The case of a camera head hangs from a pan joint and holds two motor drives and a circuit board. The origin is where the pan and tilt axes cross; x runs along the tilt axis, y to the back, z up. The pan hub enters from above: a 70 mm flange 3 mm thick, flush at z = 64, a 52 mm spigot to z = 56, and six M3 screws on a 61 mm circle. Side plates with outer faces at x = +-45 carry the tilt shaft, on M3 screws at y = +-51, z = -40 and 55. The pan drive seats upward at z = 52, with M3 screws at x = +-18 and 3 mm dowels at x = +-9, all at y = 40.4. Motors reach y = +-51.5. The board, 79 x 50 x 1.6 mm, slides in along x, centred at y = 18, underside at z = -40. Camera pods swing past at x = +-46.5. Load 50 N; dust and splashes; 150 a year.

Apart from the pan joint, everything goes in along x, so one section, cut to length, can hold it all. I extrude it in 6063. Milled from solid, the 118 x 112 x 90 mm block would weigh 3.2 kg before the first cut.

- The walls are 4.5 mm thick and leave 3 mm beside the motors. Cut at 90 mm, the body clears each pod by 1.5 mm.
- The roof is 8 mm thick, so 5 mm remain below the flange's recess for the spigot and its seal.
- A pad thickens the roof to 12 mm over the pan drive, which gives the dowels a long seat. Bore and dowel holes are cut in one set-up, since their distance sets the gear mesh.
- Two ribs on the floor have slots 1.9 mm high for the board, which needs no screws.
- Four corner bosses are tapped 9 mm deep for the side plates. Each end is recessed 5 mm, and a 1.5 mm rim surrounds the plate's edge.

The model, in CadQuery:

```python
"""Head body."""

import math
import cadquery as cq

HEAD_LOW, HEAD_HIGH = -48, 64  # from the tilt axis
TILT_Z = -HEAD_LOW
HEAD_TOP = TILT_Z + HEAD_HIGH
LEAD_IN, EDGE_BREAK = 0.4, 0.3
PITCH = {1.6: 0.35, 2: 0.4, 2.5: 0.45, 3: 0.5, 4: 0.7, 5: 0.8, 6: 1, 8: 1.25}
CLEAR = {1.6: 1.8, 2: 2.4, 2.5: 2.9, 3: 3.4, 4: 4.5, 5: 5.5, 6: 6.6}
HEAD_SINK_D = 6.5
DOWEL_TIGHT = 2.98
HEAD_W, HEAD_D, HEAD_R, HEAD_WALL, HEAD_ROOF = 90, 118, 5, 4.5, 8
SIDE_T = 5
SIDE_RIM = 1.5
SIDE_SCREWS = [(y, z) for y in (-51, 51) for z in (-40, 55)]
HEAD_BOARD_AT, HEAD_BOARD_SIZE = (0, 18, -40), (79, 50)
PAN_HUB_D = 52
PAN_FLANGE_D = 70
PAN_FLANGE_T = 3
PAN_HUB_PCD = 61
PAN_WHEEL_Z = HEAD_TOP - 27
MODULE = 0.8
TEETH = 60
WORM_D = 12.8
LEAD_ANGLE = math.degrees(math.atan(MODULE / WORM_D))
WHEEL_R = MODULE * TEETH / 2 / math.cos(math.radians(LEAD_ANGLE))
CENTRES = WHEEL_R + WORM_D / 2
LUG_BACK = 14
BRACKET_H = 15
BRACKET_FRONT = -3.5
BRACKET_SCREW, BRACKET_DOWEL = (18, 10), (9, 10)  # two dowels set the mesh
SIDES = (-1, 1)

HEAD_MIDDLE, HEAD_H = (HEAD_LOW + HEAD_HIGH) / 2, HEAD_HIGH - HEAD_LOW
PAN_PAD_Z = PAN_WHEEL_Z + BRACKET_H - TILT_Z
PAN_BRACKET_SCREWS, PAN_DOWELS = [[(s * x, CENTRES + y) for s in SIDES] for x, y in (BRACKET_SCREW, BRACKET_DOWEL)]
PAN_BRACKET_SINK = 3.2


def tapped(s, d, depth):
    """A blind thread, with its core drilled on."""
    seat = cq.Workplane("YZ", origin=(s * (HEAD_W / 2 - SIDE_T), 0, 0)).pushPoints(SIDE_SCREWS)
    thread = seat.circle(d / 2).extrude(-s * depth)
    core = (
        cq.Workplane("YZ", origin=(s * (HEAD_W / 2 - SIDE_T), 0, 0))
        .pushPoints(SIDE_SCREWS)
        .circle((d - PITCH[d]) / 2)
        .extrude(-s * (depth + 2 * PITCH[d]))
    )
    return thread.union(core)


def bar(points, length, width):
    """Bars along the whole head, centred on (y, z) points."""
    return cq.Workplane("YZ").pushPoints(points).rect(length, width).extrude(HEAD_W / 2, both=True)


def head_room():
    """The inside of the extrusion: it leaves four screw bosses, a pad for the pan drive and two ribs whose slots take the head board."""
    floor, roof, wall = HEAD_LOW + HEAD_WALL, HEAD_HIGH - HEAD_ROOF, HEAD_D / 2 - HEAD_WALL
    _, board_y, board_z = HEAD_BOARD_AT
    bosses = [(y + math.copysign(3, y), z + math.copysign(3, z)) for y, z in SIDE_SCREWS]
    pad = (CENTRES + (BRACKET_FRONT + LUG_BACK) / 2, PAN_PAD_Z + HEAD_ROOF / 2)
    front_rib = (board_y - HEAD_BOARD_SIZE[1] / 2 - 0.75, floor + 7.5 / 2)
    back_rib = (board_y + HEAD_BOARD_SIZE[1] / 2 - 1.5 + 10 / 2, floor + 7 / 2)
    return (
        bar([(0, (floor + roof) / 2)], 2 * wall, roof - floor)
        .cut(bar(bosses, 14, 14).edges("|X").fillet(3.5))
        .cut(bar([pad], LUG_BACK - BRACKET_FRONT - 1, HEAD_ROOF))
        .cut(bar([front_rib], 4.5, 7.5))
        .cut(bar([back_rib], 10, 7))
        .union(bar([(board_y, board_z + 0.95)], HEAD_BOARD_SIZE[1] + 0.4, 1.9))
    )


body = (
    bar([(0, HEAD_MIDDLE)], HEAD_D, HEAD_H)
    .edges("|X")
    .fillet(HEAD_R)
    .faces("<X or >X")
    .edges()
    .chamfer(EDGE_BREAK)
    .cut(head_room())
)

for s in SIDES:
    recess = (
        cq.Workplane("YZ", origin=(s * HEAD_W / 2, 0, HEAD_MIDDLE))
        .rect(HEAD_D - 2 * SIDE_RIM, HEAD_H - 2 * SIDE_RIM)
        .extrude(-s * SIDE_T)
        .edges("|X")
        .fillet(HEAD_R - SIDE_RIM)
    )
    body = body.cut(recess).cut(tapped(s, 3, 9))

body = (
    body.copyWorkplane(cq.Workplane("XY", origin=(0, 0, HEAD_HIGH)))
    .circle((PAN_FLANGE_D + 0.4) / 2)
    .cutBlind(-PAN_FLANGE_T)
    .copyWorkplane(cq.Workplane("XY", origin=(0, 0, HEAD_HIGH - PAN_FLANGE_T)))
    .pushPoints([(0, 0)])
    .cskHole(PAN_HUB_D, PAN_HUB_D + 2 * LEAD_IN, 90, depth=HEAD_ROOF)
    .copyWorkplane(cq.Workplane("XY", origin=(0, 0, HEAD_HIGH)))
    .polarArray(PAN_HUB_PCD / 2, 30, 360, 6)
    .hole(3, HEAD_ROOF + 5)
    .pushPoints(PAN_BRACKET_SCREWS)
    .cboreHole(CLEAR[3], HEAD_SINK_D, PAN_BRACKET_SINK, depth=HEAD_HIGH - PAN_PAD_Z)
    .pushPoints(PAN_DOWELS)
    .hole(DOWEL_TIGHT, HEAD_HIGH - PAN_PAD_Z)
)

result = body
```
